A gear measuring machine holds shafts from above with a sprung centre. The centre's quill slides on a preloaded ball cage, without play, in this sleeve. Heights are from the underside of the tailstock arm's nose.

- Arm: bore 48 mm, right through to +72 mm; four M4 threads in the underside on a 58 mm circle.
- Cage: 45 mm long, 4 mm balls, 40 mm over the balls. It rolls 9 mm upward from its lowest place.
- Quill: 32.004 mm across, ground to suit the bore, so that the balls are squeezed by 0.004 mm on the diameter; with a 39 mm head from 57 mm above its lower end. That end moves from -9 to +9 mm, and a spring presses it down with 95 N at the bottom, where the sleeve must stop it.
- The centre's 26 mm neck passes out below.
- A 4 mm pin must keep the quill from turning, at +69.5 mm.
- A spring cap on the arm has a 48.2 mm recess, 4 mm deep, to be centred on the sleeve.
- 40 a year.

The balls roll directly on the bore, so it must be hard, round and smooth. The sleeve is turned from tempered 42CrMo4 and nitrided, which hardens the surface with little distortion; then the outside is ground and the bore honed to 40 mm.

Outside it measures 47.98 mm, 0.02 mm less than the arm's bore, with a wall of 4 mm. A 70 mm flange, 15 mm thick, seats it against the nose, and four sunk screws hold it. It ends at +75 mm, so 3 mm stand out of the arm and centre the spring cap.

A ledge at +2 mm carries the cage. Below it a 33 mm bore lets the quill down to a shoulder at -9 mm, where the stroke ends. The 27 mm opening clears the centre's neck by 0.5 mm all round.

The pin's hole is at +69.5 mm, above the cage, which reaches 56 mm. Grooves at the ground seat and the honed bore let the tools run out.

The part in FreeCAD (millimetres):

```python
"""Quill sleeve."""

import math
import FreeCAD as App
import Part
from FreeCAD import Vector

BOND_GAP = 0.2
SLIP = 0.02
HARD_R = 0.5
RELIEF_W, RELIEF_FLOOR, RELIEF_DEPTH = 2.5, 1, 0.6  # the wheel's run-out at a ground seat
QUILL_STROKE = 18
TAIL_H = 50
TAIL_NOSE = 22
UPPER_NECK_D = 26
QUILL_SET = QUILL_STROKE / 2  # the work holds the quill this far off its shoulder
QUILL_FLANGE_D, QUILL_FLANGE_T, QUILL_CIRCLE = 70, 15, 58
QUILL_D, QUILL_L, QUILL_DROP, QUILL_SEAT_D, QUILL_KEY = 32, 82, 31, 48, 4
QUILL_HEAD_L = 25
CAP_PILOT_L = 4
CAGE_BALL = 4
CAGE_STEP = 2
QUILL_BORE = QUILL_D + 2 * CAGE_BALL
SCREW_HEAD_D, SCREW_CLEARANCE, SCREW_SINK = 7, 4.5, 4.5  # M4 cap screws
UP = Vector(0, 0, 1)
FRONT = Vector(0, -1, 0)


def turned(*points):
    """A profile of (diameter, z), revolved about z; a third number in a point rounds that corner."""
    corners = [Vector(d / 2, 0, z) for d, z, *_ in points]
    bends = []
    for k, corner in enumerate(corners):
        if len(points[k]) < 3:
            bends.append([corner])
            continue
        radius = points[k][2]
        back = (corners[k - 1] - corner).normalize()
        ahead = (corners[(k + 1) % len(corners)] - corner).normalize()
        half = back.getAngle(ahead) / 2
        reach = radius / math.tan(half)
        middle = corner + (back + ahead).normalize() * (radius / math.sin(half) - radius)
        bends.append([corner + back * reach, middle, corner + ahead * reach])
    edges = []
    for k, bend in enumerate(bends):
        edges.append(Part.LineSegment(bends[k - 1][-1], bend[0]).toShape())
        if len(bend) == 3:
            edges.append(Part.Arc(*bend).toShape())
    profile = Part.Face(Part.Wire(edges))
    return profile.revolve(Vector(0, 0, 0), UP, 360)


def relief(d, z, way, side=1):
    """The groove between a seat of diameter d and its shoulder at z. Way is the side along z on which the seat lies; side is -1 in a bore."""
    root = d - 2 * side * RELIEF_DEPTH
    return [(root, z, HARD_R), (root, z + way * RELIEF_FLOOR, HARD_R), (d, z + way * RELIEF_W)]


def round_sinks(piece, floor, sink_d):
    """Rounds the floor edges of upright counterbores in a piece that is hardened."""
    rims = [e for e in piece.Edges
            if isinstance(e.Curve, Part.Circle)
            and math.isclose(2 * e.Curve.Radius, sink_d, abs_tol=1e-4)
            and abs(e.Curve.Center.z - floor) < HARD_R / 2]
    return piece.makeFillet(HARD_R, rims)


top, shoulder, seat = TAIL_NOSE + TAIL_H + CAP_PILOT_L - 1, TAIL_NOSE - QUILL_DROP, QUILL_SEAT_D - SLIP
seat_relief = relief(seat, 0, 1)
bore_relief = relief(QUILL_BORE, CAGE_STEP, 1, -1)

sleeve = turned(
    (UPPER_NECK_D + 1, -QUILL_FLANGE_T), (QUILL_FLANGE_D - 2, -QUILL_FLANGE_T), (QUILL_FLANGE_D, 1 - QUILL_FLANGE_T), (QUILL_FLANGE_D, 0),
    *seat_relief, (seat, top - 1), (seat - 1, top), (QUILL_BORE + 1, top), (QUILL_BORE, top - 1), *reversed(bore_relief),
    (QUILL_D + 1, CAGE_STEP), (QUILL_D + 1, shoulder, HARD_R), (UPPER_NECK_D + 1, shoulder))

key_z = TAIL_NOSE + QUILL_SET - QUILL_DROP + QUILL_L - QUILL_HEAD_L / 2
holes = [Part.makeCylinder((QUILL_KEY + BOND_GAP / 2) / 2, 6, Vector(0, 1 - QUILL_BORE / 2, key_z), FRONT)]

sink_d = math.ceil(SCREW_HEAD_D + 1)
for k in range(4):
    angle = math.radians(45 + 90 * k)
    place = Vector(QUILL_CIRCLE / 2 * math.cos(angle), QUILL_CIRCLE / 2 * math.sin(angle), -QUILL_FLANGE_T)
    holes.append(Part.makeCylinder(SCREW_CLEARANCE / 2, QUILL_FLANGE_T, place))
    holes.append(Part.makeCylinder(sink_d / 2, SCREW_SINK, place))
for hole in holes:
    sleeve = sleeve.cut(hole)

result = round_sinks(sleeve, SCREW_SINK - QUILL_FLANGE_T, sink_d)
Part.show(result)
```
